At each corner of a window cleaning robot a sprung plastic tip rides on the glass and drops at a free edge. Design the pin that guides the tip, limits its drop and signals it. Heights are from the glass, with the tip resting on it.

- Tip: holds the pin in a Ø2.92 seat from 4 to 8.5 mm; above that its bore is just over 3 mm.
- Guide: a fixed tube with a Ø3.2 bore from 28 to 34 mm. The pin goes in from above.
- Spring: 4.9 mm inside, round the pin between 18 and 28 mm; about 1 N.
- Motion: 1 mm up, 3 mm down, where the pin must stop on the tube's top.
- Light switch above: a slot 4 mm wide, open below, from 39.5 to 44.3 mm. The pin shades it at rest.
- Wet surroundings.
- 800,000 a year.

The switch slot and the tube's bore settle the diameter: 3 mm leaves 0.5 a side in the slot and 0.1 in the tube. The same size is 0.08 tight in the tip's seat, so it presses in.

The pin runs from 4 to 43 mm. At rest its end stands 3.5 mm inside the slot; pushed up by 1 it stays 0.3 short of the slot's floor, and dropped by 3 it has almost left.

A collar stops the drop. Its underside is at 37 mm, 3 above the tube. It is 5 mm across, and 1.2 thick so that it stays 0.3 below the switch when the pin is pushed up.

Stainless 304 stands the water. A collar wider than the shank would waste most of a turned bar, so the pin is cut from 3 mm wire and headed, which suits 800,000 a year. Both ends are bevelled by 0.3 to lead in.

CAD program (CadQuery, mm):

```python
"""Probe stem."""

import cadquery as cq

GUIDE_TOP = 34
PROBE_STEM = 3
PROBE_STEM_Z = 4
PROBE_STEM_TOP = 43
PROBE_DROP = 3

COLLAR_Z, COLLAR_D, COLLAR = GUIDE_TOP + PROBE_DROP, 5, 1.2

r, low, high = PROBE_STEM / 2, COLLAR_Z, COLLAR_Z + COLLAR
stem = (
    cq.Workplane("XZ")
    .polyline([(0, PROBE_STEM_Z), (r - 0.3, PROBE_STEM_Z), (r, PROBE_STEM_Z + 0.3), (r, low), (COLLAR_D / 2, low), (COLLAR_D / 2, high),
               (r, high), (r, PROBE_STEM_TOP - 0.3), (r - 0.3, PROBE_STEM_TOP), (0, PROBE_STEM_TOP)])
    .close()
    .revolve(360, (0, 0), (0, 1))
    .edges("%CIRCLE")
    .filter(lambda edge: edge.radius() > r + 0.1)
    .fillet(0.3)
)

result = stem
```
